This frame hangs a coolant pump's casing in a tank and carries the dry motor above. Datum: tank lid's top face on the shaft axis, z up, x toward the outlet.

- Lid: 126 mm hole, four M8 on a 160 circle at 45°.
- Motor shell: 114 H7 recess, 4.5 deep, z 60; two M6 at x ±68.
- Bearing 40 × 12, underside z 32.2, to stand 0.2 proud under a plate with three M4 on a 72 circle.
- Shaft 14, with a 28 nut below the bearing and a 30 slinger at z 14 to 17, all entering from above.
- Impeller 76, vane tops z −102.5.
- Volute: joint z −102, three M5 on a 111 circle at 18°, 138°, 250°; delivers upward near +x, radii 39 to 55.
- Two baffles at y ±21: M4 at x 22 and −43, z −66.
- Outlet: Rc 3/4, z 23.

Loads: 3 bar, 300 N upthrust, 4 N m. Coolant to 60 °C. 10,000 a year.

One iron casting holds bearing, spigot and casing top in line, with no joints between them. It is sand cast, parted through both legs, with one core for the motor well and sump and one for the riser.

Two legs leave the inlet open. One is solid; the other is the riser, with 5 mm walls and a passage widening from about 425 to 610 mm², so 2.4 L/s slows from 5.7 to 4.0 m/s before the outlet.

The bearing sits in a hub with a 7 mm wall, on a shoulder bored 34 mm, which lets slinger and nut through. Bearing bore and 114 mm spigot are cut in one set-up to centre the motor.

The shaft bore is 15 mm, a 0.5 mm gap against splash. Above it a sump drains through a 7 mm hole, and a 3 mm hole lets condensate out of the motor well. A rib beside the riser takes the baffle screws at x 22, so they never pierce the passage. A 125 mm register locates the flange in the lid.

The part in build123d (millimetres):

```python
"""Body."""

from functools import cache
from math import cos, radians, sin, tan
from build123d import *

DRAFT, STOCK, WALL, BLEND = 1.1, 2, 5, 3
SLOPE = tan(radians(DRAFT))
FLANGE, FLANGE_CORNER, FLANGE_R, FLANGE_T = 149, 69.5, 13, 10.5
MOUNT_PCD, MOUNT_HOLE = 160, 10  # for M8 screws into the tank's lid
SPOT_D, SPOT_Z = 18, 7.5
REGISTER_D, REGISTER_Z = 125, -4
REGISTER_LEAD = [(REGISTER_D - 3, REGISTER_Z - 1.4), (REGISTER_D, REGISTER_Z + 1.6)]  # (diameter, z) of the cone that breaks its edge
DRUM_D, SEAM_Z = 122, 60
SPIGOT_D, SPIGOT_H, WELL_D = 114, 4, 103
SPIGOT_FIT = SPIGOT_D - 0.023
DECK_D, DECK_Z, DECK_T, SUMP_Z, THROAT_D = 96, 44, 8, 8.5, 34
WEEP_D, WEEP_L, WEEP_Z = 3, 16, DECK_Z + 1  # lets condensate out of the motor's well
SHAFT_HOLE = 15  # a close bore against splash; there is no shaft seal
LUG_X = 74.5
LUG_T = 12
LUG_SCREW_X = 68
LUG_TAP = 15
DRAIN_D, DRAIN_L, DRAIN_Z, DRAIN_BOSS = 7, 25, 11.5, (23, 13)  # leads from the slinger's sump
OUTLET_X, OUTLET_Z, OUTLET_W = 83, 23, 40
OUTLET_D = 26.441
OUTLET_TAPER = 16
OUTLET_DEPTH = 22
OUTLET_DRILL, OUTLET_DRILL_X = 23.75, 52
LEG_W, RISER_R, RISER_IN, RISER_SIDE = 42, 60, 27.5, 40
STAY_IN, STAY_OUT = -36.5, -50
BAFFLE_SCREWS, BAFFLE_SCREW_Z, BAFFLE_TAP = (22, -43), -66, 9
CASING_R, CASING_TOP, JOINT_Z, BOTTOM_Z = 61, -95, -102, -126
CASING_PCD, CASING_TAP = 111, 13  # the joint is metal to metal: what seeps stays in the tank
CASING_SCREWS = (18, 138, 250)  # unevenly spaced, so that the volute fits one way only
TONGUE_Y = 11
MOUTH_R = 39
EYE_D = 46
DIFFUSER_Z = (-90, -50)  # the riser widens from its mouth to its full section
LIP_R = 8
ELBOW_X = 62.5
ELBOW_D = 19
ELBOW_L = 27
LOWER = (17, 24.4, 40, 12)
NIP = 0.2  # the lower bearing stands proud of the deck, so that its plate clamps it
PLATE_Z = DECK_Z + NIP
LOWER_Z = PLATE_Z - LOWER[3]
PLATE_PCD = 72
SLINGER_Z = 14


def polar(r, degrees):
    return r * cos(radians(degrees)), r * sin(radians(degrees))


def spots(pattern):
    return [(p.position.X, p.position.Y) for p in pattern]


MOUNT_HOLES = spots(PolarLocations(MOUNT_PCD / 2, 4, 45))
CASING_HOLES = [polar(CASING_PCD / 2, a) for a in CASING_SCREWS]
PLATE_HOLES = spots(PolarLocations(PLATE_PCD / 2, 3, 60))
LUG_HOLES = [(LUG_SCREW_X, 0), (-LUG_SCREW_X, 0)]
PITCH = {4: 0.7, 5: 0.8, 6: 1}
RUN_OUT = 3  # drilled beyond a blind thread
ON_BASE, HANGING = (Align.CENTER, Align.CENTER, Align.MIN), (Align.CENTER, Align.CENTER, Align.MAX)


def turned(profile, rounds=()):
    """A solid of revolution about z from (r, z) corners; rounds: (corner's index, radius)."""
    with BuildPart() as p:
        with BuildSketch(Plane.XZ) as s:
            Polygon(*profile, align=None)
            for i, r in rounds:
                fillet(s.vertices().sort_by_distance((*profile[i], 0))[0], r)
        revolve(axis=Axis.Z)
    return p.part


def ring(d, bore, z0, z1):
    return turned([(bore / 2, z0), (d / 2, z0), (d / 2, z1), (bore / 2, z1)])


def tapped(d, depth):
    """A blind thread down from z = 0, with the tap drill's run-out and point."""
    r, floor = (d - PITCH[d]) / 2, -depth - RUN_OUT
    return turned([(0, 0), (0, floor - r * tan(radians(31))), (r, floor), (r, -depth), (d / 2, -depth), (d / 2, 0)])


def slab(outline, z0, z1):
    """A slab of the body's +y half: its two faces fall away from the parting at y = 0 by the draft."""
    fall = 100 * SLOPE
    with BuildPart() as p:
        with BuildSketch(Plane.YZ):
            Polygon((-100, z0 - fall), (100, z0 + fall), (100, z1 - fall), (-100, z1 + fall), align=None)
        extrude(amount=100, both=True)
        with BuildSketch():
            add(outline)
        extrude(amount=200, both=True, mode=Mode.INTERSECT)
    return p.part


def casing_outline():
    """The spiral wall, with its three screw lugs on one circle."""
    (first, second, third), half = CASING_SCREWS, 11
    a, b, c, d = (polar(CASING_R, t) for t in (first + half, second - half, second + half, third - half))
    tongue, waist, back = polar(48.5, 41), polar(50.5, 112), polar(54, 180)
    with BuildSketch() as s:
        with BuildLine():
            Line(a, tongue)
            ThreePointArc(tongue, polar(49.5, 75), waist)
            Line(waist, b)
            RadiusArc(b, c, -CASING_R)
            Line(c, back)
            ThreePointArc(back, polar(55.5, 210), d)
            ThreePointArc(d, (CASING_R, 0), a)
        make_face()
        fillet([s.vertices().sort_by_distance((*v, 0))[0] for v in (tongue, waist)], 8)
    return s.sketch


def riser_section(inset=0):
    """The hollow leg, or with an inset its passage."""
    y, r, side = LEG_W / 2 - inset, RISER_R - inset, RISER_SIDE + inset / 4
    x = (r * r - y * y) ** 0.5
    with BuildSketch() as s:
        with BuildLine():
            ThreePointArc((x, -y), (r, 0), (x, y))
            Line((x, y), (side, y))
            ThreePointArc((side, y), (RISER_IN + inset, 0), (side, -y))
            Line((side, -y), (x, -y))
        make_face()
        fillet(s.vertices(), BLEND)
    return s.sketch


def column():
    """Casing top, both legs and the register."""
    half, lean = LEG_W / 2, LEG_W / 2 * SLOPE
    with BuildSketch() as disc:
        Circle(REGISTER_D / 2 + STOCK)
    with BuildPart() as p:
        add(slab(disc.sketch, JOINT_Z - STOCK - 1, CASING_TOP))
        add(slab(disc.sketch, REGISTER_Z, WALL))
        with BuildSketch(Plane.XY.offset(JOINT_Z)) as legs:
            Polygon((STAY_IN - lean, half), (STAY_OUT + lean, half), (STAY_OUT - lean, -half), (STAY_IN + lean, -half), align=None)
            fillet(legs.vertices(), 2)
            add(riser_section())
        extrude(amount=-JOINT_Z)
        fillet(p.edges(Select.NEW), BLEND)
    return p.part


def outlet_boss():
    half, top, front, back = OUTLET_W / 2, OUTLET_X + STOCK, -STOCK, SEAM_Z + STOCK
    with BuildPart() as p:
        with BuildSketch(Plane.YZ.offset(RISER_SIDE)) as plan:
            Polygon((-half, front - 0.7), (11, front), (half, 7), (half, back - 0.5), (-half, back + 0.5), align=None)
            fillet(plan.vertices().filter_by_position(Axis.Y, front - 0.1, 8), 5)
        extrude(amount=FLANGE / 2)
        with BuildSketch(Plane.XZ) as side:
            Polygon((0, -10), (top, -10), (top, 39), (LUG_X - 2, back + 6), (0, back + 6), align=None)
            fillet(side.vertices().sort_by_distance((top, 39, 0))[0], 20)
        extrude(amount=OUTLET_W, taper=DRAFT, both=True, mode=Mode.INTERSECT)
    return p.part


@cache
def body_casting():
    """The outside of the body as it leaves the sand, with stock on the faces to be machined."""
    corners = [polar(FLANGE_CORNER * 2 ** 0.5, 90 * i - 45) for i in range(5)]
    with BuildSketch() as flange:
        with BuildLine():
            for i in range(4):
                ThreePointArc(corners[i], polar(FLANGE / 2, 90 * i), corners[i + 1])
        make_face()
        fillet(flange.vertices(), FLANGE_R)
    with BuildSketch() as lug:
        Polygon((0, 0), (0, OUTLET_W / 2), (0.5 - LUG_X, OUTLET_W / 2), (-LUG_X, 0), align=None)
        Circle(DRUM_D / 2)
        fillet(lug.vertices().group_by(Axis.Y)[-1], BLEND)
    with BuildSketch() as pad:
        Polygon((50, TONGUE_Y), (CASING_R, TONGUE_Y), (CASING_R, LEG_W / 2 + 2.5), (50.5, LEG_W / 2 + 2.5), align=None)
        Circle(CASING_R, mode=Mode.INTERSECT)
    with BuildSketch() as drum:
        Circle(DRUM_D / 2)
        Rectangle(LUG_SCREW_X + 2, OUTLET_W, align=(Align.MIN, Align.CENTER))
        fillet(drum.vertices(), BLEND + 1)
    with BuildPart() as p:
        add(slab(flange.sketch, -STOCK - 1, FLANGE_T))
        fillet(p.faces().sort_by(Axis.Z)[-1].edges(), 1.5)
        add(slab(drum.sketch, WALL, SEAM_Z + STOCK + 1))
        fillet(p.edges(Select.NEW), BLEND)
        add(slab(lug.sketch, SEAM_Z - LUG_T, SEAM_Z + STOCK))
        add(outlet_boss())
        add(column())
        with BuildSketch(Plane.XZ):  # rib for the baffles' screws
            SlotCenterPoint((RISER_IN + WALL, BAFFLE_SCREW_Z), (BAFFLE_SCREWS[0], BAFFLE_SCREW_Z), 10)
        extrude(amount=-LEG_W / 2, taper=DRAFT)
        split(bisect_by=Plane.XZ, keep=Keep.BOTTOM)
        mirror(about=Plane.XZ)
        with BuildSketch(Plane.XY.offset(CASING_TOP)):
            Circle(FLANGE / 2)
            add(casing_outline(), mode=Mode.SUBTRACT)
        extrude(amount=20, both=True, mode=Mode.SUBTRACT)
        add(slab(pad.sketch, JOINT_Z, CASING_TOP + 6))  # boss over the blind casing screw
        with Locations(Plane((0, DRUM_D / 2 - WALL, DRAIN_Z), z_dir=(0, 1, 0))):
            Cone(DRAIN_BOSS[0] / 2, DRAIN_BOSS[1] / 2, (FLANGE - DRUM_D) / 2 + WALL - 0.3, align=ON_BASE)
    return p.part


@cache
def motor_core():
    """The well under the winding and the slinger's sump, joined through the bearing hub."""
    well, sump, throat, hub = WELL_D / 2, DRUM_D / 2 - 7, THROAT_D / 2 - STOCK, LOWER[2] / 2 + 7
    under, floor, top = DECK_Z - DECK_T, DECK_Z + STOCK, SEAM_Z + SPIGOT_H + STOCK + 1
    with BuildPart() as p:
        add(turned([(0, SUMP_Z), (sump, SUMP_Z), (sump, under), (hub, under), (hub, LOWER_Z - WALL), (throat, LOWER_Z - WALL),
                    (throat, floor), (well, floor), (well, top), (0, top)], [(i, BLEND) for i in (1, 2, 3, 4, 7)]))
        with BuildSketch():
            with Locations((RISER_IN + LEG_W / 2, 0)):
                RectangleRounded(LEG_W, LEG_W, 10)
        extrude(amount=DECK_Z, mode=Mode.SUBTRACT)
        with Locations((RISER_IN, 0, LOWER_Z - WALL)):  # web between hub and riser
            Box(20, 30, DECK_T + WALL, align=ON_BASE, mode=Mode.SUBTRACT)
    return p.part


def riser_mouth(start):
    """The opening over the end of the spiral, from y = start to the tongue."""
    with BuildSketch() as s:
        Polygon((0, start), (RISER_R, start), (RISER_R, TONGUE_Y), (0, TONGUE_Y), align=None)
        Circle(RISER_R - WALL, mode=Mode.INTERSECT)
        Circle(MOUTH_R, mode=Mode.SUBTRACT)
        fillet(s.vertices().sort_by(Axis.X)[1:], BLEND)
        fillet(s.vertices().sort_by(Axis.X)[0], WALL)
    return s.sketch


@cache
def riser_core():
    """The passage from the end of the spiral up the leg to the outlet."""
    side, low, (narrow, wide) = LEG_W / 2 - WALL, JOINT_Z - 20, DIFFUSER_Z
    with BuildPart() as p:
        with BuildSketch(Plane.XY.offset(low)):
            add(riser_mouth(-side - LIP_R))
        extrude(amount=CASING_TOP - low)
        with Locations((0, -side - LIP_R, CASING_TOP)):
            Cylinder(LIP_R, 2 * RISER_R, rotation=(0, 90, 0), mode=Mode.SUBTRACT)
        with BuildSketch(Plane.XY.offset(low)):
            add(riser_mouth(-side))
        extrude(amount=narrow - low)
        loft([Pos(0, 0, narrow) * riser_mouth(-side), Pos(0, 0, wide) * riser_section(WALL)])
        with BuildSketch(Plane.XY.offset(wide)):
            add(riser_section(WALL))
        extrude(amount=OUTLET_Z + 13 - wide)
        fillet(p.faces().sort_by(Axis.Z)[-1].edges(), 2.5)
        with BuildSketch(Plane.YZ.offset(RISER_SIDE)):
            with Locations((0, OUTLET_Z)):
                Circle(OUTLET_DRILL / 2 - STOCK)
        extrude(amount=OUTLET_X + 20 - RISER_SIDE)
        with Locations(Plane((ELBOW_X, 0, OUTLET_Z), z_dir=(-1, 0, -1))):
            Cylinder(ELBOW_D / 2, ELBOW_L, align=ON_BASE)
    return p.part


spigot_top = SEAM_Z + SPIGOT_H
under_flange = turned([*((d / 2, z) for d, z in REGISTER_LEAD), (REGISTER_D / 2, 0), (100, 0), (100, -10)])
with BuildPart() as p:
    add(body_casting())
    for face in (ring(200, 0, BOTTOM_Z, JOINT_Z), under_flange, ring(200, 0, SEAM_Z, SEAM_Z + 10)):
        add(face, mode=Mode.SUBTRACT)
    r = SPIGOT_FIT / 2
    add(turned([(0, SEAM_Z), (r, SEAM_Z), (r, spigot_top - 0.5), (r - 0.5, spigot_top), (0, spigot_top)]))
    for room in (motor_core(), riser_core(), ring(DECK_D, 0, DECK_Z, SEAM_Z), ring(LOWER[2], 0, LOWER_Z, SEAM_Z),
                 ring(THROAT_D, 0, SLINGER_Z, SEAM_Z), ring(SHAFT_HOLE, 0, -10, SEAM_Z), ring(EYE_D, 0, JOINT_Z, CASING_TOP + 2)):
        add(room, mode=Mode.SUBTRACT)
    with Locations(Plane((OUTLET_X, 0, OUTLET_Z), z_dir=(1, 0, 0))):
        Cylinder(OUTLET_W, WALL, align=ON_BASE, mode=Mode.SUBTRACT)
        Cone((OUTLET_D - OUTLET_DEPTH / OUTLET_TAPER) / 2, OUTLET_D / 2, OUTLET_DEPTH, align=HANGING, mode=Mode.SUBTRACT)
        Hole(OUTLET_DRILL / 2, OUTLET_X - OUTLET_DRILL_X)
    with Locations(Plane((0, FLANGE / 2, DRAIN_Z), z_dir=(0, 1, 0))):
        Hole(DRAIN_D / 2, DRAIN_L)
    with Locations(Plane((0, -DRUM_D / 2, WEEP_Z), z_dir=(0, -1, 0))):
        Hole(WEEP_D / 2, WEEP_L)
    with Locations(*[(x, y, SPOT_Z) for x, y in MOUNT_HOLES]):
        Hole(MOUNT_HOLE / 2, FLANGE_T)
        Cylinder(SPOT_D / 2, WALL, align=ON_BASE, mode=Mode.SUBTRACT)
    with Locations(*[(x, y, DECK_Z) for x, y in PLATE_HOLES]):
        Hole(2, DECK_T + 1)
    with Locations(*[(x, y, SEAM_Z) for x, y in LUG_HOLES]):
        add(tapped(6, LUG_TAP), mode=Mode.SUBTRACT)
    with Locations(*[Plane((x, y, JOINT_Z), z_dir=(0, 0, -1)) for x, y in CASING_HOLES]):
        add(tapped(5, CASING_TAP), mode=Mode.SUBTRACT)
    with Locations(*[Plane((x, s * LEG_W / 2, BAFFLE_SCREW_Z), z_dir=(0, s, 0)) for x in BAFFLE_SCREWS for s in (1, -1)]):
        add(tapped(4, BAFFLE_TAP), mode=Mode.SUBTRACT)

result = p.part
```
